- Two brass gongs hang from this piece, side by side, each on two loose wire rings.
- Datum: the machine's middle plane, and the height of two level M6 support rods that stand 48 mm to each side of it.
- Rings: 4 mm wire, 22 mm mean radius, centres 36 mm below the rods, at 69 and 105 mm to each side. They must swing freely.
- The rods pass through and hold the piece between nuts.
- Load: someone may pull each gong down with 50 N, perhaps all on one ring. Hammers swing the gongs 120 times a minute.
- Indoors, in plain view.
- 200 a year.

All six holes lie in one upright plane, so a flat strip does the job: 250 × 26 × 3 mm mild steel, laser-cut with its holes and painted.

The ring holes are 6 mm for 4 mm wire, which lets the rings swing. They sit 13 mm below the rods, so the rings hang with their centres at the required height, and 4 mm of steel remains under each hole. The two 6.6 mm rod holes lie in the upper half of the strip, clear of the rings.

Standing on edge, the strip is stiff against the gongs' weight. With 50 N on an outer ring, the moment at the rod is 50 × 57 = 2.9 N m. The section through the rod hole has 196 mm³, so the stress is 15 MPa. The ends have 6 mm corners, because people reach for the gongs.

CAD program (OpenSCAD, mm):

```openscad
// Gong hanger. x runs across the machine from its middle plane; y runs up from the strip's middle, 7 mm below the support rods.

$fn = 96;
eps = 0.01;

NEAR = -1;
FAR = 1;
SIDES = [NEAR, FAR];
THIN = 3;
CLEAR_6 = 6.6;  // ISO 273 medium
LEVER_Y = 93;
HAMMER_JOGGLE = [82, 100, 4];  // from, to, offset
HEAD_FLAT = 2;
GONG_HOLE_Y = 18;
RING_R = 22;
RING_WIRE = 4;
RING_Z = 393;
HANGER_W = 26;
HANGER_L = 250;
HANGER_Z = 422;
HANGER_HOLE_D = 6;
ARM_Y = 48;
HANGER_ROD_Z = 429;
HAMMER_TOP_Y = LEVER_Y - HAMMER_JOGGLE[2];
GONG_Y = HAMMER_TOP_Y - HEAD_FLAT;  // each gong hangs in line with its hammer's head, so a blow doesn't twist it
RING_SEAT = sqrt(pow(RING_R - RING_WIRE / 2, 2) - pow(THIN / 2, 2));  // where a plate's hole lies on the inside of a ring

module flat_bar(length, width, t, holes = [], corner = 2) {
    difference() {
        linear_extrude(height = t)
            offset(r = corner)
                square([length - 2 * corner, width - 2 * corner], center = true);
        for (h = holes)
            translate([h[0], h[1], -eps])
                cylinder(d = h[2], h = t + 2 * eps);
    }
}

eyes = [for (s = SIDES, k = SIDES)
    [s * GONG_Y + k * GONG_HOLE_Y, RING_Z + RING_SEAT + HANGER_HOLE_D / 2 - HANGER_Z, HANGER_HOLE_D]];
rod_holes = [for (s = SIDES) [s * ARM_Y, HANGER_ROD_Z - HANGER_Z, CLEAR_6]];

flat_bar(HANGER_L, HANGER_W, THIN, concat(eyes, rod_holes), 6);
```
